Please design the post that keeps a lifting deck upright while hydraulic cylinders raise it by 200 mm. It moves with the deck.

All heights are above the floor, with the deck up. Two bronze bushes in the frame are centred at 457 and 633. A collar in the deck sits on the post's upper end at 864 and is clamped by an M16 screw that reaches 26 mm into the post. A catch disc is clamped under the lower end at 422 by an M16 screw that reaches in 23 mm.

In a hard stop, one post may take the whole 7.6 kN side force, at height 877. Sideways give there should stay near 0.5 mm. The bushes are greased, and workshop dust is kept out by a skirt. Their bore will be made to suit your diameter. The number needed is 80 a year.

Stiffness sets the diameter. The force acts 244 mm above the upper bush's centre. A 60 mm post then gives about 0.5 mm at the deck and bends at 87 MPa. At 45 mm the stress would still be harmless, but the give would triple to 1.5 mm.

Bought hardened and ground shaft steel supplies the running surface, so the shop only cuts it to 442 mm, faces it and works the ends. It stays one plain diameter, because in 200 mm of travel the two bushes between them slide over nearly its whole length.

Each end has an M16 thread, 32 mm deep, which takes the longer screw's 26 mm with room to spare. Chamfers of 1.5 mm lead the post into the bushes without scraping the bronze.

CAD program (build123d, mm):

```python
"""Guide post."""

from functools import cache
from build123d import *

DECK_LOW = 865
GUIDE_D = 60
GUIDE_LOW = 425
GUIDE_THREAD_DEEP = 32
COLLAR_LIFT = 1
DISC_GAP = 3  # the pistons end the stroke; the discs are a catch behind them
GUIDE_POST_LOW, GUIDE_POST_TOP = GUIDE_LOW - DISC_GAP, DECK_LOW - COLLAR_LIFT


def blind_taps(size, pitch, points, face, way, deep):
    """Part feature: blind threads, with the tap drill's run-on and point under them."""
    core = (size - pitch) / 2
    with BuildPart(mode=Mode.PRIVATE) as cutter:
        revolve(half_section((0, 0), (size / 2, 0), (size / 2, way * deep), (core, way * deep), (core, way * (deep + 3 * pitch)), (0, way * (deep + 3 * pitch + 0.36 * core))), Axis.Z)
    with Locations(*[(x, y, face) for x, y in points]):
        add(cutter.part, mode=Mode.SUBTRACT)


def half_section(*points):
    """The (radius, z) outline of a turned piece."""
    with BuildSketch(Plane.XZ) as section:
        Polygon(*points, align=None)
    return section.sketch


@cache
def make_guide_post():
    r, low, top = GUIDE_D / 2, GUIDE_POST_LOW, GUIDE_POST_TOP
    with BuildPart() as post:
        revolve(half_section((0, low), (r - 1.5, low), (r, low + 1.5), (r, top - 1.5), (r - 1.5, top), (0, top)), Axis.Z)
        for end, way in ((top, -1), (low, 1)):
            blind_taps(16, 2, [(0, 0)], end, way, GUIDE_THREAD_DEEP)
    return post.part


result = make_guide_post()
```
